Half of a knee hinge for a leg exerciser; the same piece serves left and right. Datum: the knee pin's axis.

- Pin: 10 mm. It must turn with your part, held by an M3 screw that enters from below, leaning 35° toward the calf tube, 3 mm off the middle plane.
- Calf tube: 18 mm outside, ending 24 mm from the pin. It is glued in and secured by a 3 mm roll pin from below, 35 mm from the axis.
- Other half: a fork with 12.6 mm between its cheeks, in a barrel 44 mm in diameter.
- End stop: a 5 mm steel pin across the fork, 17 mm from the axis. It must meet your part 42° above the calf tube's line.

If the limit switches fail, the drive presses each hinge on its stop with about 35 N m. Wiped with disinfectant. 600 a year.

A socket, a bearing eye and a stop in one small piece, 600 times a year, is work for a mould. I choose nylon with 30% glass for its stiffness.

The tongue is 12 mm thick, which leaves 0.3 mm either side in the fork. Round the pin it is 28 mm in diameter. A shoulder reaches out to 21 mm radius with a hollow for the stop pin. There 35 N m makes 2,060 N, or 34 MPa on 5 × 12 mm, so the shoulder is left solid round the hollow.

Elsewhere the tongue is cored from both faces to a 3 mm web, with 2.2 mm ribs, to avoid sinks. The pockets have 1.3 mm corners and 1 mm radii round their floors, because filled nylon cracks from sharp ones. The calf tube's socket has walls of just under 2 mm and is cut back to clear the 44 mm barrel. Where the tongue runs into that socket, the stop's 35 N m bends the cored neck, 18 mm high and 12 mm thick: on its 504 mm³ that makes 69 MPa, over half of what moist filled nylon bears, so it could crack from sharp corners. They have a radius of 0.7 mm all round, which still clears the barrel. It is cut short only at the neck's four edges, where the socket's rim is 0.3 mm away.

The pin's bore is moulded 0.4 mm small and reamed, since draft would spoil the fit.

The model, in build123d:

```python
"""Knee tongue."""

import math
from build123d import *

SIDES = (-1, 1)  # near, far
CALF_D = 18
CALF_TO = -24
KNEE_D, KNEE_W, TONGUE_D, TONGUE_W, KNEE_PLAY, KNEE_PIN = 44, 30, 28, 12, 0.3, 10
KNEE_STOP = -14
KNEE_STOP_PIN, KNEE_STOP_R, KNEE_STOP_AT, SHOULDER_R = (5, 28), 17, 124, 21  # a pin across the fork, at that angle from the thigh, meets the tongue's shoulder
KEY_AT = 35
SOCKET_END, SOCKET_PIN, SOCKET_WALL, GLUE = 46, 35, 2, 0.1
KNEE_WALL, KNEE_RIB, CORED = 3, 2.2, 0.4  # the pin's bore is cored that much under its size
POCKET_CORNER, POCKET_ROOT = 1.3, 1  # radii in the tongue's pockets: between their walls, and round their floors
NECK_ROOT, ROOT_SINK = 0.7, 0.01  # radius where the tongue runs into the calf tube's socket; how far its piece lies under the faces that it joins
DRAFT = 1
PIN_DRAFT = 0.55
KEY_Y = 3


def sin(degrees):
    return math.sin(math.radians(degrees))


def cos(degrees):
    return math.cos(math.radians(degrees))


def slope(degrees):
    """Turns +x upward by that angle."""
    return Rot(0, -degrees, 0)


def facing(point, way, x=None):
    """A place whose z points that way."""
    return Location(Plane(origin=point, z_dir=way, x_dir=x))


FOOTWARD = (-1, 0, 0)
HIPWARD = (1, 0, 0)
LOW = (Align.CENTER, Align.CENTER, Align.MIN)
HIGH = (Align.CENTER, Align.CENTER, Align.MAX)


def stop_point(angle):
    """On the circle of the knee's stop pin."""
    return Vector(KNEE_STOP_R * cos(angle), 0, KNEE_STOP_R * sin(angle))


def socket_bore(diameter, floor, way):
    """For a glued tube, from its floor outward, with draft."""
    with BuildPart() as bore:
        with BuildSketch(Plane((floor, 0, 0), z_dir=way)):
            Circle(diameter / 2 + GLUE / 2)
        extrude(amount=SOCKET_END + 20, taper=-PIN_DRAFT)
    return bore.part


def neck_root(clear):
    """The end of the tongue's neck, flared by its radius into the socket's face and kept within the socket's outside."""
    middle, flank = (-clear, 0), TONGUE_W / 2
    with BuildPart() as root:
        with BuildSketch(Plane.XZ) as profile:  # the radii above and below the neck
            with Locations(middle):
                Rectangle(10, 24)
            Circle(clear + ROOT_SINK, mode=Mode.SUBTRACT)
            with Locations(middle):
                Rectangle(8, CALF_D - 2 * ROOT_SINK)
            fillet(profile.vertices().sort_by(Axis.X)[2:4], NECK_ROOT)
        extrude(amount=flank + 1, both=True, taper=DRAFT)
        with Locations(facing((0, 0, 0), FOOTWARD)):
            Cylinder(CALF_D / 2 + SOCKET_WALL - 0.1, SOCKET_END, align=LOW, mode=Mode.INTERSECT)
        with BuildSketch():  # the radii on either side of it
            with Locations([(clear + (flank + 1) * sin(DRAFT) + ROOT_SINK - 5, s * (flank - ROOT_SINK + 5)) for s in SIDES]):
                RectangleRounded(10, 10, NECK_ROOT)
        revolve(axis=Axis.Y, mode=Mode.SUBTRACT)
    return root.part


def knee_tongue_blank():
    """The calf's half of the knee hinge as moulded, with its socket along -x."""
    clear, meets = KNEE_D / 2 + KNEE_PLAY + 0.1, KNEE_STOP_AT - KNEE_STOP
    with BuildPart() as tongue:
        with Locations(facing((0, 0, 0), FOOTWARD)):
            Cylinder(CALF_D / 2 + SOCKET_WALL, SOCKET_END - 1, align=LOW)
        chamfer(tongue.edges().sort_by(Axis.X)[0], 0.8)
        with BuildSketch(Plane.XZ):
            Circle(clear)
        extrude(amount=KNEE_W / 2, both=True, taper=-DRAFT, mode=Mode.SUBTRACT)
        with BuildSketch(Plane.XZ):
            Polygon((0, 0), (KNEE_D * cos(meets), KNEE_D * sin(meets)), (-KNEE_D, 0), align=None)  # the shoulder
            Circle(SHOULDER_R, mode=Mode.INTERSECT)
            Circle(TONGUE_D / 2)
            Rectangle(-CALF_TO, CALF_D, align=(Align.MAX, Align.CENTER))
            with Locations((stop_point(meets).X, stop_point(meets).Z)):
                Circle(KNEE_STOP_PIN[0] / 2, mode=Mode.SUBTRACT)
        extrude(amount=TONGUE_W / 2, both=True, taper=DRAFT)
        add(neck_root(clear))
        add(socket_bore(CALF_D, CALF_TO, FOOTWARD), mode=Mode.SUBTRACT)
        for side in SIDES:
            with BuildSketch(Plane((0, side * TONGUE_W / 2, 0), HIPWARD, (0, -side, 0))) as pockets:
                Circle(TONGUE_D / 2 - KNEE_WALL)
                Rectangle(clear - 2, CALF_D - 2 * KNEE_WALL, align=(Align.MAX, Align.CENTER))
                Circle(KNEE_PIN / 2 + KNEE_WALL, mode=Mode.SUBTRACT)
                Rectangle(2 * KNEE_D, KNEE_RIB, mode=Mode.SUBTRACT)
                fillet(pockets.vertices(), POCKET_CORNER)
            extrude(amount=(TONGUE_W - KNEE_WALL) / 2, taper=DRAFT, mode=Mode.SUBTRACT)
        floors = tongue.faces().filter_by(Plane.XZ).filter_by_position(Axis.Y, -KNEE_WALL, KNEE_WALL)
        fillet(floors.edges(), POCKET_ROOT)
        with Locations(Rot(90, 0, 0)):
            Cylinder((KNEE_PIN - CORED) / 2, KNEE_W, mode=Mode.SUBTRACT)
    return tongue.part


with BuildPart() as tongue:
    add(knee_tongue_blank())
    with Locations(Rot(90, 0, 0)):
        Cylinder(KNEE_PIN / 2, KNEE_W, mode=Mode.SUBTRACT)
    with Locations((-SOCKET_PIN, 0, 0)):
        Cylinder(3 / 2, CALF_D, align=HIGH, mode=Mode.SUBTRACT)
    with Locations(slope(-KEY_AT) * Pos(0, -KEY_Y, 0)):
        Cylinder(3.2 / 2, TONGUE_D, align=HIGH, mode=Mode.SUBTRACT)  # for the key screw

result = tongue.part
```
